The robot's computer board needs its processor cooled for eight-hour days. Treat all 15 W that the board draws as heat from this one chip.

Datum is the middle of the chip's top, a flat 30 × 30 mm face. The sink is bonded there with thermal adhesive. Tall sockets begin 32 mm from the middle at two opposite ends, and low connectors 27.5 mm from it at the other two.

On top sits a bought fan, 40 × 40 × 10 mm, moving 11 m³/h in free air. It has 3.4 mm holes on a 32 mm square and is fixed with M3 × 16 screws. The fan wears out first and must be replaceable without disturbing the bond. The board stands upright in a closed body, where the air may reach 40 °C. 1,000 a year.

The fan sets the plan size: 40 × 40 mm, which fits between the connectors and covers the chip. A finned 6063 extrusion sawn to length gives the fins with no machining. Only the four fan threads are added.

The section is 16 mm high with a 5 mm base, which spreads the heat beyond the 30 mm chip. Five gaps 3.6 mm wide and 11 mm deep leave four fins of 1.9 mm. The outermost ribs stay 7.2 mm wide, because the M3 threads run down through them. A thinner rib could not hold a thread, and the screws let the fan come off alone.

The gaps have about 5,100 mm² of surface. With 60 W/m²K assumed under the fan, 15 / (0.0051 × 60) = 49 K above the air, so nearly 90 °C at worst. That is close enough to a processor's limit to need a test.

The part in build123d (millimetres):

```python
"""Heat sink."""

from build123d import *

SINK = (40, 40, 16)
FAN_HOLES = 32
SIDES = (-1, 1)


def grid(dx, dy, x=0, y=0):
    return [(x + i * dx / 2, y + j * dy / 2) for i in SIDES for j in SIDES]


def peg(at, way, d, length, draft=0.0):
    """A round pin from a point, d across there and widening by its draft."""
    plane = Plane(at, z_dir=way)
    return Solid.make_cone(d / 2, d / 2 + draft * length, length, plane) if draft else Solid.make_cylinder(d / 2, length, plane)


def bores(plane, points, d, start=-10, end=10):
    """Holes square to a plane."""
    return [peg(plane.from_local_coords((*p, start)), plane.z_dir, d, end - start) for p in points]


def sink_section():
    half, height = SINK[0] / 2, SINK[2]
    gaps = [(x + 1.8, x - 1.8) for x in (11, 5.5, 0, -5.5, -11)]
    return [(-half, 0), (half, 0), (half, height), *(p for a, b in gaps for p in ((a, height), (a, 5), (b, 5), (b, height))), (-half, height)]


with BuildPart() as sink:
    with BuildSketch(Plane.YZ):
        Polygon(*sink_section(), align=None)
    extrude(amount=SINK[1] / 2, both=True)
    add(bores(Plane.XY, grid(FAN_HOLES, FAN_HOLES), 3, 0, SINK[2]), mode=Mode.SUBTRACT)

result = sink.part
```
